- Fixes a swinging drive-wheel arm to a robot vacuum's underside and ends its swing both ways.
- Datum: a point on the hinge line; x toward the wheel, y along the hinge, z down. The floor is at z 19.7; stay 9 mm off it.
- Chassis: 3 mm pan head screws from below at (-6.9, -23.5), (16, -21.6), (30.6, 25.4), seating at z -2, -2, 2.3.
- Hinge pin: 3 mm, 36 long, entering from -y; head 3.8 × 1.2 with its underside at y -24.8; knurl 3.12 over the first 4 mm.
- Arm: 7 mm barrel from y -15.25 to 7.75. Its motor housing, 15.8 mm radius, stops with its centre at x -6.4, z -19.3 folded and x 14.1, z -14.7 dropped.
- Tyre: y 0.5 to 15.5, beyond x 23.8 from z -6 down.
- Loads: 1.1 N m sideways at the hinge; a 0.3 J blow, about 420 N, at full drop.
- 200,000 a year.

The shape joins three screw bosses, three hinge supports and two stops, so I mould it in ABS as an open shell with a 2 mm plate and 1.8 mm walls. The underside lies at z 9.5, 10.2 mm over the floor.

An eye and a far cheek hold the pin close to both ends of the barrel, with about 0.2 mm of side play each. The near cheek grips the knurl in a 3.07 mm bore and sinks the head. Two slides form these bores.

A narrow tail passes the tyre at y 18, 2.5 mm clear, to reach the third screw. All screw heads sit in 5.8 mm sinks.

A curved saddle meets the folded housing. The dropped one strikes a 3.2 mm beam that runs from a screw boss to the far cheek. A 4 mm gusset at 45° ties the beam's root to that boss and the inner wall. The root is estimated at 57 MPa in the blow, close to what ABS takes, so it needs a drop test.

The part in CadQuery (millimetres):

```python
"""Bracket."""

import math
import cadquery as cq


def polar(radius, angle, centre=(0, 0)):
    return centre[0] + radius * math.cos(math.radians(angle)), centre[1] + radius * math.sin(math.radians(angle))


def lean(height, angle):
    """How far a drafted wall moves over its height."""
    return height * math.tan(math.radians(angle))


DRAFT = 1
RIB_DRAFT = 0.7
LEAD_IN = 0.3
CENTRES, STAGE_WAYS = [12.5, 12.75, 15, 14.7], [70.5, 114, 71, 110.5]  # distance and direction from each wheel to its pinion
AXES = [(0, 0)]  # motor, three gear pins, output shaft
for apart, way in zip(CENTRES[::-1], STAGE_WAYS[::-1]):
    AXES = [polar(apart, way, AXES[0])] + AXES
MOTOR_AT = AXES[0]
LOBE_R = [15.8, 12.2, 12.2, 14.3, 14]  # at the seam, round the five axes
SEAM = 10
HINGE_AT = (18.3, 56.9)
SWING = (-2, 60)
HINGE_KNURL_L = 4
BRACKET_TILT, BRACKET_DRAFT, BRACKET_EDGE_R, HINGE_BOSS_R = 58, 3, 0.9, 3.1
RIM, STRIP_RIM, FRONT_RIM, UNDERSIDE, PLATE_T, BRACKET_WALL = -6, -1.6, -4, 9.5, 2, 1.8
FRONT, CHEEK_END, STRIP_START, WELL_EDGE, TAIL_ROOT, TAIL_END = -12.8, 4.5, 7, 22.4, 26, 35.8
CHEEK_Y, STRIP_Y, TAIL_Y, FAR_Y, FAR_FRONT_Y = -28.3, -26.2, 17.3, 30, 20.5
BEVEL_Y, BEVEL_ANGLE, RAMP_X, RAMP_ANGLE = -15.6, 35, -3.9, 39
INNER_Y, INNER_END, INNER_RIM, FAR_CHEEK_Y, FAR_CHEEK_T, FAR_CHEEK_R = -15.3, 15, -2.6, 7.8, 2.8, 3.8
HINGE_SEAT_Y, HINGE_HOLE, HINGE_HEAD_ROOM, HINGE_TUBE_R = -24.8, 3.07, 4.2, 3.4
MOUNTS = [(-6.9, -23.5, -2), (16, -21.6, -2), (30.6, 25.4, 2.3)]  # x, y and seating height of the chassis screws' bosses
MOUNT_R, MOUNT_SINK, MOUNT_HOLE = 4.1, 5.8, 3.3  # for 3 mm pan head screws
STOP_T, STOP_Y = 1.8, -6
DROP_T, DROP_ENDS, DROP_KNEE, DROP_SLOPE, EYE_T = 3.2, [(17.6, -18.5), (6.4, 10)], -5, 7, 3  # the drop stop's beam
GUSSET_W, GUSSET_SLOPE, GUSSET_SHORT = 4, 45, 0.3  # at the beam's root, ending short of the screw boss's seat


def post(at, radius, start, end, draft=DRAFT):
    """A round boss or hole that has its radius at start and narrows downward to end."""
    tip = radius - lean(start - end, draft)
    return cq.Workplane(obj=cq.Solid.makeCone(tip, radius, start - end, cq.Vector(*at, end), cq.Vector(0, 0, 1)))


def beyond(origin, along, normal, offset=0):
    """A block that fills the space on the normal's side of a plane."""
    return (
        cq.Workplane(cq.Plane(origin, along, normal))
        .workplane(offset=offset)
        .rect(8 * FAR_Y, 8 * FAR_Y)
        .extrude(4 * FAR_Y)
    )


def bearing(start, end):
    return math.degrees(math.atan2(end[1] - start[1], end[0] - start[0]))


def tangent(point, centre, radius, side):
    """Where a line from the point touches the circle."""
    return polar(radius, bearing(centre, point) + side * math.degrees(math.acos(radius / math.dist(point, centre))), centre)


def finger(left, right, centre, radius, y0, y1):
    """A tapered arm from two root points down to a round end, between y0 and y1."""
    a, b = tangent(left, centre, radius, 1), tangent(right, centre, radius, -1)
    return (
        cq.Workplane("XZ", origin=(0, y0, 0))
        .moveTo(*b)
        .lineTo(*right)
        .lineTo(*left)
        .lineTo(*a)
        .threePointArc(polar(radius, -90, centre), b)
        .close()
        .extrude(y0 - y1)
    )


HINGE_WAY = bearing(MOTOR_AT, HINGE_AT)
HINGE_REACH = math.dist(HINGE_AT, MOTOR_AT)


def bracket_form(plan, inset):
    """The bracket's drafted block with its side bevel and front ramp, or the room inside it."""
    top = UNDERSIDE - (PLATE_T if inset else 0)
    bevel, ramp = math.radians(BEVEL_ANGLE), math.radians(RAMP_ANGLE)
    return (
        cq.Workplane("XY", origin=(0, 0, RIM))
        .polyline(plan)
        .close()
        .extrude(top - RIM, taper=BRACKET_DRAFT)
        .cut(beyond((0, BEVEL_Y, UNDERSIDE), (1, 0, 0), (0, -math.sin(bevel), math.cos(bevel)), -inset))
        .cut(beyond((RAMP_X, 0, UNDERSIDE), (0, 1, 0), (-math.sin(ramp), 0, math.cos(ramp)), -inset))
    )


def bracket_block():
    """Its edges are rounded but for the rim, the far side and the end at the wheel."""
    return (
        bracket_form([(FRONT, CHEEK_Y), (CHEEK_END, CHEEK_Y), (STRIP_START, STRIP_Y), (WELL_EDGE, STRIP_Y), (WELL_EDGE, TAIL_Y),
                      (TAIL_END, TAIL_Y), (TAIL_END, FAR_Y), (TAIL_ROOT, FAR_Y), (FRONT, FAR_FRONT_Y)], 0)
        .edges()
        .filter(lambda e: e.Center().z > RIM + LEAD_IN and e.Center().x < WELL_EDGE - PLATE_T and e.Center().y < TAIL_Y)
        .fillet(BRACKET_EDGE_R)
    )


def rib(x0, x1, y0, y1, rim):
    """A drafted wall that stands inward from the bracket's plate; the sizes hold at its root."""
    root = UNDERSIDE - PLATE_T / 2
    return (
        cq.Workplane("XY", origin=((x0 + x1) / 2, (y0 + y1) / 2, root))
        .rect(x1 - x0, y1 - y0)
        .extrude(rim - root, taper=DRAFT)
    )


def lobe_at(swing):
    """x and z of the motor lobe's centre in the bracket."""
    return polar(HINGE_REACH, HINGE_WAY + 180 + BRACKET_TILT + swing)


def hinge_holes():
    return (
        cq.Workplane("XY")
        .polyline([(0, CHEEK_Y), (HINGE_HEAD_ROOM / 2, CHEEK_Y), (HINGE_HEAD_ROOM / 2, HINGE_SEAT_Y), (HINGE_HOLE / 2 + LEAD_IN / 2, HINGE_SEAT_Y),
                   (HINGE_HOLE / 2, HINGE_SEAT_Y + LEAD_IN), (HINGE_HOLE / 2, FAR_CHEEK_Y + FAR_CHEEK_T), (0, FAR_CHEEK_Y + FAR_CHEEK_T)])
        .close()
        .revolve(360, (0, 0, 0), (0, 1, 0))
    )


wall, clear = BRACKET_WALL, 3 * BRACKET_WALL

# Shell: plate, side bevel, front ramp and their walls; the cheek stands higher than the rest
block = bracket_block()
bracket = block.cut(
    bracket_form([(FRONT + wall, CHEEK_Y + wall), (CHEEK_END - wall / 2, CHEEK_Y + wall), (STRIP_START - wall / 2, STRIP_Y + wall),
                  (TAIL_END + clear, STRIP_Y + wall), (TAIL_END + clear, FAR_Y + clear), (FRONT + wall, FAR_Y + clear)], wall)
)
bracket = bracket.cut(
    cq.Workplane("XY")
    .box(TAIL_END, 4 * FAR_Y, clear, centered=(False, True, False))
    .translate((CHEEK_END, 0, STRIP_RIM - clear))
)
bracket = bracket.cut(
    cq.Workplane("XY")
    .box(2 * clear, 4 * FAR_Y, clear, centered=False)
    .translate((FRONT - clear, CHEEK_Y + wall + LEAD_IN, FRONT_RIM - clear))
)

# Inner wall and far cheek, between which the arm's barrel swings
bracket = bracket.union(rib(FRONT, INNER_END, INNER_Y - wall, INNER_Y, INNER_RIM))
bracket = bracket.union(rib(-FAR_CHEEK_R, FAR_CHEEK_R, INNER_Y - EYE_T, INNER_Y, -FAR_CHEEK_R))
cheek = rib(-clear - wall, 2 * clear, FAR_CHEEK_Y, FAR_CHEEK_Y + FAR_CHEEK_T, RIM).intersect(
    finger((-clear, UNDERSIDE), (2 * clear, UNDERSIDE), (0, 0), FAR_CHEEK_R, 0, FAR_Y)
)
bracket = bracket.union(cheek)

# A saddle meets the motor lobe when the arm is folded
(fold_x, fold_z), (_, drop_z) = map(lobe_at, SWING)
bracket = bracket.union(rib(FRONT, fold_x, STOP_Y, STOP_Y + STOP_T, RIM))
bracket = bracket.cut(
    cq.Workplane("XZ", origin=(fold_x, STOP_Y, fold_z))
    .circle(LOBE_R[0] + lean(SEAM + STOP_Y + STOP_T, DRAFT))
    .extrude(2 * STOP_T, both=True)
)
bracket = bracket.union(rib(fold_x - STOP_T, fold_x, INNER_Y - wall / 2, STOP_Y + STOP_T / 2, INNER_RIM))

# The dropped arm strikes a straight beam from a screw boss to the far cheek; past its knee the beam slopes away, clear of the lug that joins the arm's barrel to its motor housing
struck = drop_z + LOBE_R[0] + lean(SEAM + DROP_KNEE, DRAFT)
beam = (
    rib(0, math.dist(*DROP_ENDS), -DROP_T / 2, DROP_T / 2, struck)
    .rotate((0, 0, 0), (0, 0, 1), bearing(*DROP_ENDS))
    .translate((*DROP_ENDS[0], 0))
    .cut(beyond((0, DROP_KNEE, struck), (1, 0, 0), (0, lean(1, DROP_SLOPE), -1)))
)
bracket = bracket.union(beam)

# A gusset ties the beam's root to that boss and to the inner wall
boss_x, boss_y, boss_seat = MOUNTS[1]
gusset = rib(boss_x - GUSSET_W / 2, boss_x + GUSSET_W / 2, boss_y, INNER_Y, boss_seat + GUSSET_SHORT).cut(
    beyond((0, INNER_Y, struck), (1, 0, 0), (0, lean(1, GUSSET_SLOPE), -1))
)
bracket = bracket.union(gusset)

# Bosses for the chassis screws and the hinge pin
for x, y, seat in MOUNTS:
    bracket = bracket.union(post((x, y), MOUNT_R + lean(UNDERSIDE - seat, DRAFT), UNDERSIDE, seat))
bracket = bracket.union(
    finger((-HINGE_TUBE_R - LEAD_IN, UNDERSIDE), (HINGE_TUBE_R + LEAD_IN, UNDERSIDE), (0, 0), HINGE_TUBE_R,
           CHEEK_Y, HINGE_SEAT_Y + HINGE_KNURL_L)
)
bracket = bracket.intersect(block)
boss = (  # round the pin's head the cheek stands out of the bevel
    cq.Workplane("XZ", origin=(0, CHEEK_Y + lean(HINGE_BOSS_R - RIM, BRACKET_DRAFT), 0))
    .circle(HINGE_BOSS_R)
    .extrude(CHEEK_Y - HINGE_SEAT_Y - wall / 2)
)
bracket = bracket.union(boss)
for x, y, seat in MOUNTS:
    bracket = bracket.cut(
        post((x, y), MOUNT_SINK / 2 + lean(UNDERSIDE - seat - wall, RIB_DRAFT), UNDERSIDE, seat + wall, RIB_DRAFT)
    )
    bracket = bracket.cut(cq.Workplane("XY", origin=(x, y, seat)).circle(MOUNT_HOLE / 2).extrude(wall))
bracket = bracket.cut(hinge_holes())

result = bracket
```
